In a feed gearbox a swinging arm slides a gear along its shaft. What we need from you is the pin between them, which runs in the gear's groove.

Take the gear's axis as datum. The arm is a steel plate 8 mm thick, whose near face is 37.8 mm from that axis; the pin stands square to the plate. Behind the plate there are 9 mm to the housing's wall. The arm can float 0.2 mm toward the gear, and the spring plunger of its detent pushes it that way. The groove is 9.2 mm wide, with a floor of 31 mm diameter and a rim of 38. As the arm swings, the pin's axis moves from 4 mm above the gear's axis to 1.5 mm below it.

A hard pull on the lever puts 500 N on the pin, along the gear's shaft. The gear turns at up to 470 rpm in oil mist. The pin must not work loose. One per machine, 150 machines a year.

The pin reaches 21.5 mm from the plate. Its tip then stands 16.3 mm from the gear's axis, 0.8 mm off the groove's floor, and overlaps the rim by more than 2 mm through the whole swing. The arm's float takes 0.2 of that 0.8 mm and leaves 0.6. With a reach of 22 mm only 0.1 mm would be left, which is less than an ordinary tolerance of 0.2 on the pin's length, and the tip could rub on the turning gear.

An 8 mm diameter leaves 1.2 mm of play in the groove, so the pin does not rub on both sides of a turning gear. 500 N near the tip bends it at the plate's face: 500 x 20.4 / 50.3 = about 200 N/mm2. That is why it is 42CrMo4 and not mild steel.

To keep it tight, it is made as a screw. An M10x1 thread holds in 6.5 of the plate's 8 mm, and an 18 mm collar is drawn hard against the plate's back. The 1.5 mm between them are a groove of 8.4 mm diameter, which is below the thread's root and still thicker than the pin. A plain 10 mm shank would jam in the plate's thread there, and the collar would never seat. A 13 mm hexagon turns it. Collar and hexagon together are 6 mm high and leave 3 mm to the wall.

The pin is turned and threaded from bar; only the hexagon is milled.

The model, in OpenSCAD:

```openscad
// First shift pin. A dog screw, M10x1, that is drawn tight against the back of its arm.
// z = 0 is the back of the arm's plate, 45.8 mm from the gear's axis; +z points toward the gear.

$fn = 96;

SHIFT_PIN = 8;
SHIFT_THREAD = 10;
SHIFT_COLLAR = 18;
SHIFT_RELIEF = 8.4;  // groove between collar and thread, so that the collar seats
reach = 21.5;
edge = 0.5;
eps = 0.01;

// A hexagonal prism, with a corner on +x.
module hexagon(flats, height) {
    cylinder(h = height, d = flats / cos(30), $fn = 6);
}

// Collar, relief groove, thread and pin, with both ends chamfered.
module stepped() {
    rotate_extrude()
        polygon([
            [0, -1.5],
            [SHIFT_COLLAR / 2 - edge, -1.5],
            [SHIFT_COLLAR / 2, -1.5 + edge],
            [SHIFT_COLLAR / 2, 0],
            [SHIFT_RELIEF / 2, 0],
            [SHIFT_RELIEF / 2, 1.5],
            [SHIFT_THREAD / 2, 1.5],
            [SHIFT_THREAD / 2, 8],
            [SHIFT_PIN / 2, 8],
            [SHIFT_PIN / 2, 8 + reach - edge],
            [SHIFT_PIN / 2 - edge, 8 + reach],
            [0, 8 + reach]
        ]);
}

union() {
    stepped();
    translate([0, 0, -6])
        hexagon(13, 4.5 + eps);
}
```
